To shed a used tip, a pipette slides a sleeve down its nose. Heights are from the nose's end.

- Tip: collar 6.4 to 7.4 mm across, top at 7 mm; grips with 10 N and must be pushed at least 2 mm.
- Stroke: 8.5 mm.
- Nose inside: 5.45 mm across at 10 mm, 6.96 mm at 82.5 mm, flaring to 12.8 mm at 85.5 mm. A 16.2 mm ring sits on it from 87 to 98 mm.
- Driver: a hoop, 17.3 to 21.4 mm across, pushes down from 113 mm. Two tongues below it, 18.8 mm across, end in barbs 19.74 mm across at 100.6 mm, with upper sides at 40° to the axis.
- Handle's mouth: 22.2 mm at 98 mm, narrowing to 21.8 mm at 117 mm.
- Pulls off by hand for cleaning and goes back at any angle.
- Ethanol wipes, 121 °C steam.
- 20,000 a year.

With 8.5 mm of stroke, a lower end at 13 mm meets the collar after 6 mm and pushes the tip 2.5 mm.

That end has a 5.74 mm bore, 0.11 mm a side clear of the nose at rest and more as it descends. It overlaps even a 6.4 mm collar by 0.33 mm all round when centred: 10 N / 6.3 mm² = 1.6 MPa.

The top rim bears on the hoop, so the barbs only hold the sleeve up. They lie in a groove that runs all round, which is why any angle will do. The bead above the groove catches them by 0.42 mm, and its 40° slope lets a firm pull release it.

Polypropylene stands the steam and stretches. The bead has to grow 0.45 / 9.45 = 4.8% to strip off the core, so one core forms the whole inside. The long bore widens upward to 7.4 mm for its draft. A 0.9 mm notch sinks the gate's stub below the bearing rim.

The model, in FreeCAD:

```python
"""Ejector sleeve. It is drawn up from its lower end, 13 mm above the nose's end; the Z_ heights are from the nose's end."""

from math import radians, sin, tan
import FreeCAD as App
import Part
from FreeCAD import Vector

GATE_NOTCH = 0.9
Z_SLEEVE = 13
Z_BARB = 100.6
Z_HOOP = 113
HOOP_R = 10.7
TONGUE_R, BARB_R, BARB_RAMP = 9.4, 9.87, 40  # the ramp lets the sleeve pull off at about 9 N


def profile(*points, rounds=()):
    """A half section (radius, height) to revolve; rounds are (index of a point, radius)."""
    corners = [Vector(r, 0, z) for r, z in points]
    radii = dict(rounds)
    bends = []  # the points along each corner: one if sharp, three if round
    for k, corner in enumerate(corners):
        if k not in radii:
            bends.append([corner])
            continue
        radius = radii[k]
        back = (corners[k - 1] - corner).normalize()
        ahead = (corners[(k + 1) % len(corners)] - corner).normalize()
        half = back.getAngle(ahead) / 2
        start = corner + back * (radius / tan(half))
        middle = corner + (back + ahead).normalize() * (radius / sin(half) - radius)
        stop = corner + ahead * (radius / tan(half))
        bends.append([start, middle, stop])
    edges = []
    for k, bend in enumerate(bends):
        edges.append(Part.LineSegment(bends[k - 1][-1], bend[0]).toShape())
        if len(bend) == 3:
            edges.append(Part.Arc(*bend).toShape())
    return Part.Face(Part.Wire(edges))


def barb_ramp(r):
    """The height at that radius of the cone on which the sleeve hangs."""
    return Z_BARB + (BARB_R - r) / tan(radians(BARB_RAMP))


top, bead, groove = Z_HOOP - Z_SLEEVE, TONGUE_R + 0.05, BARB_R + 0.03
ramp = [(r, barb_ramp(r) - Z_SLEEVE) for r in (bead, groove)]
section = profile((2.87, 0), (3.45, 0), (4.6, 67.5), (10.35, 71.5), (10.65, Z_BARB - Z_SLEEVE - 1), (10.78, top), (10.05, top), (9.8, top - 1), *ramp,
                  (groove, Z_BARB - Z_SLEEVE - 0.6), (9.3, Z_BARB - Z_SLEEVE - 2.2), (9.15, 72.4), (3.7, 68.3),
                  rounds=[(1, 0.2), (2, 3), (3, 2), (12, 0.8), (13, 3)])
sleeve = section.revolve(Vector(0, 0, 0), Vector(0, 0, 1), 360)
# sinks the gate
notch = Part.makeBox(4, 3, 2 * GATE_NOTCH, Vector(HOOP_R - 2, -1.5, top - GATE_NOTCH))

result = sleeve.cut(notch)
Part.show(result)
```
